- Shows on the motor housing that the spindle has passed its electrical and running tests; must be easy to see from above.
- Place: the housing's roof, 76 mm long and 60 mm wide. The middle is an arc of 25 mm radius. At about 10 to 13 mm from the centre line it runs through a hollow of 10 mm radius into flat slopes, which fall at about 10° to the roof's side edges, 6 mm below its top.
- The housing's ends butt against other pieces that come off for service, so nothing may cross the joints.
- No holes may be made in the roof, which is only 2.5 mm thick along its middle.
- The surface is anodised aluminium, some 20 K above the shop, with coolant mist and wiping hands.
- 300 a year.

With no holes allowed, the label has to stick, and it has to follow both the arc and the hollows beside it. I use self-adhesive polyester film, 0.1 mm thick. It bends into a 10 mm radius by hand and stands mist and wiping, where paper would soften.

It is 72 mm long, which leaves 2 mm of bare roof before each joint. Across the roof it spans 35 mm. Its edges then lie on the flat slopes, more than 4 mm beyond the hollows, where they can be pressed down well. An edge inside a hollow would tend to lift.

The corners have a 3 mm radius, so that a wiping cloth doesn't catch them. The blank is 36 mm wide when flat, as the curves take up 1 mm. It is cut by laser, which needs no die, and is laid over the roof at the end of assembly.

CAD program (FreeCAD, mm):

```python
"""Test label, bent as it lies on the roof.

Y is up and Z runs along the housing. The origin is the centre of the roof's
25 mm arc, halfway along the housing.
"""

from math import sqrt
import FreeCAD as App
import Part
from FreeCAD import Vector

BODY_W, SIDE_H = 60, 38
CROWN_R, CROWN_W, BLEND_R = 25, 23, 10
LABEL_L, LABEL_W, LABEL_T, LABEL_R = 72, 35, 0.1, 3


def roof_edges(gap):
    """Edges of the roof, from left to right, raised by gap."""
    crease = Vector(CROWN_W / 2, sqrt(CROWN_R**2 - (CROWN_W / 2) ** 2), 0)
    side = Vector(BODY_W / 2, SIDE_H / 2, 0)
    along = (side - crease).normalize()
    normal = Vector(-along.y, along.x, 0)

    # the blend touches the crown and the slope from above
    rise = crease.dot(normal) + BLEND_R
    centre = normal * rise + along * sqrt((CROWN_R + BLEND_R) ** 2 - rise**2)
    radial = Vector(centre).normalize()
    blend_r = BLEND_R - gap
    right = [
        centre - radial * blend_r,
        centre - (radial + normal).normalize() * blend_r,
        centre - normal * blend_r,
        side + normal * gap,
    ]
    left = [Vector(-p.x, p.y, 0) for p in right]

    return [
        Part.makeLine(left[3], left[2]),
        Part.Arc(left[2], left[1], left[0]).toShape(),
        Part.Arc(left[0], Vector(0, CROWN_R + gap, 0), right[0]).toShape(),
        Part.Arc(right[0], right[1], right[2]).toShape(),
        Part.makeLine(right[2], right[3]),
    ]


roof = roof_edges(0)
top = roof_edges(LABEL_T)
left_end = Part.makeLine(top[0].Vertexes[0].Point, roof[0].Vertexes[0].Point)
right_end = Part.makeLine(roof[-1].Vertexes[-1].Point, top[-1].Vertexes[-1].Point)
section = Part.Face(Part.Wire(roof + [right_end] + top[::-1] + [left_end]))

# the skin runs past the label's ends and is trimmed to its outline
section.translate(Vector(0, 0, -LABEL_L))
skin = section.extrude(Vector(0, 0, 2 * LABEL_L))

outline = Part.makeBox(LABEL_W, BODY_W, LABEL_L, Vector(-LABEL_W / 2, 0, -LABEL_L / 2))
corners = [e for e in outline.Edges if e.BoundBox.YLength > BODY_W / 2]
outline = outline.makeFillet(LABEL_R, corners)

label = skin.common(outline)

result = label
Part.show(result)
```
